- Anchors a robot's cable harness at each end, so that its twisting never reaches the plugs.
- Datum: the point midway between two M3 standoffs; y along the harness. The standoffs stand at y = ±11 mm and are 4.2 mm across.
- Harness: 20 mm across, wrapped at the anchor with silicone tape 2 mm thick and 15 mm long. It lies on the part, over the standoffs.
- Two nylon cable ties, 4.8 mm wide, must both bear on the tape.
- The harness twists by up to 282° between its two anchors, and must neither slide nor turn here.
- Button heads of the M3 screws are 1.65 mm high.
- 6,000 a year, indoors.

The ties have to hold the harness to something that they can't slide along. I use a small plate, 18 × 32 mm, with two pairs of notches in its sides. Each notch is 5.2 mm wide for a 4.8 mm tie and narrows the plate to 12 mm. Set at y = ±4.4 mm, both ties stay on the 15 mm of tape, with a land between them.

The M3 screws sit outside the tape, under the harness itself. The tape lifts the cables 2 mm off the plate, so the 1.65 mm heads don't touch them.

Laser cut DC01, 1.5 mm thick, is enough for a part held at both ends. It is tumbled after cutting, because a sharp notch would saw through a nylon tie as the harness works, and then zinc plated.

CAD program (CadQuery, mm):

```python
"""Harness plate."""

import cadquery as cq

CLEAR = {3: 3.4, 4: 4.5, 5: 5.5, 8: 9}  # ISO 273 medium

SKIN_T = 1.5
TIE_W = 4.8
TIE_YS = (-4.4, 4.4)
CLAMP_SIZE = (18, 32)
CLAMP_NECK = 12
CLAMP_SCREWS = (-11, 11)


def clamp_plate():
    """Notched for two ties."""
    (w, length), n = CLAMP_SIZE, TIE_W / 2 + 0.2
    return (
        cq.Workplane("XY")
        .rect(w, length)
        .extrude(SKIN_T)
        .faces(">Z")
        .workplane()
        .pushPoints([(x, y) for x in (-w / 2, w / 2) for y in TIE_YS])
        .rect(w - CLAMP_NECK, 2 * n)
        .cutThruAll()
        .edges("|Z and (<X or >X) and (not (<Y or >Y))")
        .fillet(1)
        .edges("|Z and (<Y or >Y)")
        .fillet(3)
        .faces(">Z")
        .workplane()
        .pushPoints([(0, y) for y in CLAMP_SCREWS])
        .hole(CLEAR[3])
    )


result = clamp_plate()
```
